When a child forces an arm of this toy tank, a sprung dog has to click past the flange of an acetal pinion, at about 48 N mm when greased and with ten steps a turn; the flange will carry teeth to match the dog's, between radii of 3.3 and 5 mm. Behind the flange's face lies the acetal drum that turns the dog: its room opens at 0.2 mm, is 10.6 mm wide and has five equal grooves 2.0 mm wide and 12.1 across, a 5 mm hub ends at 3.1 mm, and the spring's seat is at 7.6 mm. The spring is 6.4 mm wide and 9.8 long when free, with a rate of 2.2 N/mm, a 3 mm shaft passes through everything, and 200,000 dogs are made a year.

The let-go torque comes from spring force, radius and flank angle. A 1.5 mm floor behind the teeth leaves the spring 5.5 mm, so it pushes with about 9.5 N at rest and nearly 11 N once the dog has lifted over teeth 0.6 mm high. With 35 degree flanks and about 11.5 degrees for the friction of flanks and lugs together, 11 x 4.15 x tan 46.5° = 48 N mm. Dry teeth will hold harder, which is to be tested.

At rest the floor stands 1.0 mm off the drum's hub, so 0.4 mm is left at the top of a click.

The body is 10.2 mm across and 3 mm long, with five lugs 1.6 mm wide. That gives 0.2 mm of play in the drum, so it slides without jamming. A 7 mm recess in the back takes the spring.

Drum and pinion are acetal, so I mould the dog in PA6: unlike plastics wear less on each other. The mould parts at the teeth's roots.

The part in build123d (millimetres):

```python
"""Clutch dog. Nylon, as the drum and the pinions are acetal.

z runs from the drum's middle out toward the pinion; the face of its flange is at z = 8.3 (CLUTCH_HALF).
"""

from math import atan2, cos, hypot, pi, radians, sin, tan
from build123d import *

DRAFT = 1.0
CORE_DRAFT = 0.6
SHAFT_RUN = 3.15
CROSS_PINION = (0.7, 10, 0.35)
CLUTCH_HALF = 8.3
CLUTCH_WEB = 1.4
DOG_R, DOG_LONG, DOG_FLOOR, LUGS, LUG_R, LUG_WIDE = 5.1, 3, 1.5, 5, 5.85, 1.6
RATCHET_R = (3.3, 5)
RATCHET_HIGH = 0.6
RATCHET_FLANK = 35


def toward(at, distance, angle):
    return at[0] + distance * cos(radians(angle)), at[1] + distance * sin(radians(angle))


DOG_FACE = CLUTCH_HALF - RATCHET_HIGH


def box(u0, u1, v0, v1, radius=0):
    return [(u0, v0, radius), (u1, v0, radius), (u1, v1, radius), (u0, v1, radius)]


def sharp(points):
    return [(u, v, 0) for u, v in points]


def outline(corners, inset=0, plane=Plane.XY):
    """The face inside an outline with rounded corners, drawn in by inset."""
    points = [Vector(u, v) for u, v, _ in corners]
    if sum(a.cross(b).Z for a, b in zip(points, points[1:] + points[:1])) < 0:
        return outline(corners[::-1], inset, plane)
    bends = []
    for k, point in enumerate(points):
        come, go = (point - points[k - 1]).normalized(), (points[(k + 1) % len(points)] - point).normalized()
        turn = atan2(come.cross(go).Z, come.dot(go))
        tip = point + Vector(-come.Y - go.Y, come.X + go.X) * (inset / (1 + come.dot(go)))
        radius = corners[k][2] and max(corners[k][2] - (inset if turn > 0 else -inset), 0.3)
        reach = radius * tan(abs(turn) / 2)
        bends.append((tip - come * reach, radius and tip + (go - come).normalized() * (hypot(radius, reach) - radius), tip + go * reach))
    edges = []
    for (start, middle, end), following in zip(bends, bends[1:] + bends[:1]):
        edges += [Edge.make_three_point_arc(start, middle, end)] if corners[bends.index((start, middle, end))][2] else []
        edges.append(Edge.make_line(end, following[0]))
    return plane * Face(Wire(edges))


def tiers(rows, mode=Mode.ADD, plane=Plane.XY):
    """Lofts straight through rows of (outline, height, inset)."""
    loft([outline(corners, inset, plane.offset(z)) for corners, z, inset in rows], ruled=True, mode=mode)


def lean(z0, z1, draft=DRAFT):
    return abs(z1 - z0) * tan(radians(draft))


def pad(corners, z0, z1, draft=DRAFT, inset=0, mode=Mode.ADD, plane=Plane.XY):
    """Extrudes an outline from z0 to z1; it narrows toward z1 by the draft."""
    if draft:
        tiers([(corners, z0, inset), (corners, z1, inset + lean(z0, z1, draft))], mode, plane)
    else:
        extrude(outline(corners, inset, plane.offset(z0)), z1 - z0, dir=plane.z_dir, mode=mode)


def bosses(places, d, z0, z1, draft=CORE_DRAFT, mode=Mode.ADD, plane=Plane.XY):
    """Round bosses of diameter d at z0, which narrow toward z1 by the draft."""
    way, high, foot = plane.z_dir * (1 if z1 > z0 else -1), abs(z1 - z0), (Align.CENTER, Align.CENTER, Align.MIN)
    with Locations(*[Plane(plane.from_local_coords((u, v, z0)), plane.x_dir, way) for u, v in places]):
        if draft:
            Cone(d / 2, d / 2 - lean(z0, z1, draft), high, align=foot, mode=mode)
        else:
            Cylinder(d / 2, high, align=foot, mode=mode)


def holes(places, d, z0, z1, draft=0, plane=Plane.XY):
    bosses(places, d, z0, z1, draft, Mode.SUBTRACT, plane)


def mouths(places, d, z, way, size=0.3, plane=Plane.XY):
    """Lead-in chamfers of holes that open at z and run on along way (1 or -1)."""
    holes(places, d + 2 * size, z, z + way * (size + 0.05), 45, plane)


CENTRE = [(0, 0)]


def bore(d, z0, z1):
    holes(CENTRE, d, z0, z1)
    mouths(CENTRE, d, z0, 1, 0.2)
    mouths(CENTRE, d, z1, -1, 0.2)


def ratchet(z, way, half_step=False):
    count, run = CROSS_PINION[1], RATCHET_HIGH / tan(radians(RATCHET_FLANK))
    for k in range(count):
        spoke = Plane((0, 0, z), (*toward((0, 0), 1, 360 * (k + half_step / 2) / count), 0))
        loft([outline(sharp([(-half, 0), (half, 0), (half - run, way * RATCHET_HIGH), (run - half, way * RATCHET_HIGH)]), 0, Plane(spoke.origin + spoke.x_dir * r, spoke.y_dir, spoke.x_dir))
              for r, half in ((r, r * tan(pi / count / 2) + run / 2 - 0.02) for r in RATCHET_R)], ruled=True)


def lugs(z0, z1, play=0, mode=Mode.ADD):
    for k in range(LUGS):
        pad(box(DOG_R - 1, LUG_R + play, -LUG_WIDE / 2 - play, LUG_WIDE / 2 + play, 0.4), z0, z1, mode=mode, plane=Plane.XY.rotated((0, 0, 360 * k / LUGS)))


CLUTCH_SPRING = dict(wire=0.6, outer=6.4, active_coils=3, free_length=9.8, fitted_length=round(DOG_FACE - DOG_FLOOR - CLUTCH_WEB / 2, 2))

back = DOG_FACE - DOG_LONG
with BuildPart() as dog:
    bosses(CENTRE, 2 * DOG_R, DOG_FACE, back, DRAFT)
    lugs(DOG_FACE, back)
    ratchet(DOG_FACE, 1, half_step=True)
    holes(CENTRE, CLUTCH_SPRING["outer"] + 0.6, back, DOG_FACE - DOG_FLOOR, 2)
    bore(SHAFT_RUN + 0.05, DOG_FACE - DOG_FLOOR, DOG_FACE)

result = dog.part
```
